When a 925 kg robot is lowered by crane onto its pedestal, two of these guide its foot into place, 800 mm apart on opposite sides. Each sits round an M24 foot screw in a 35 mm bore, 10 mm deep, in the pedestal's top plate, and must stay there when the robot is lifted off. Above the joint it enters a 35 mm bore in the foot, 17 mm deep. One of the foot's two bores is lengthened to 36 mm along the line between them, so that the pair can't bind. The crane driver can be 2.5 mm off. That makes 600 a year, for dusty and sometimes damp halls.

One turned ring does both jobs if its two ends have different fits. The lower 9.5 mm is ground to 35.06 mm and pressed into the plate. Above that the diameter drops to 34.92 mm, so the foot slides on with 0.08 mm of play.

From 7 mm up, the outside tapers to 29 mm at the top. That cone catches a bore that is 3 mm off. The sleeve ends 16 mm above the joint, 1 mm short of the bottom of the foot's bore, so it never carries the robot's weight.

The bore is 26 mm, which clears the M24 screw and leaves a 4.5 mm wall. I use C45 bar, turned and bored in the lathe, with both seats ground, and blacken it against light rust.

The model, in CadQuery:

```python
"""Guide sleeve."""

import cadquery as cq

PRESS = 0.06
LOCATOR_D = 35
LOCATOR_SEAT = 10
LOCATOR_TOP = 16

# (diameter, z)
outside = [
    (LOCATOR_D + PRESS - 2, -LOCATOR_SEAT),
    (LOCATOR_D + PRESS, -LOCATOR_SEAT + 1),
    (LOCATOR_D + PRESS, -0.5),
    (LOCATOR_D - 0.08, -0.5),
    (LOCATOR_D - 0.08, 7),
    (LOCATOR_D - 6, LOCATOR_TOP),  # its cone finds the base from 3 mm off
]
inside = [
    (26 + 1, -LOCATOR_SEAT),
    (26, -LOCATOR_SEAT + 0.5),
    (26, LOCATOR_TOP - 0.5),
    (26 + 1, LOCATOR_TOP),
]

result = (
    cq.Workplane("XZ")
    .polyline([(d / 2, z) for d, z in outside + inside[::-1]])
    .close()
    .revolve(360, (0, 0, 0), (0, 1, 0))
)
```
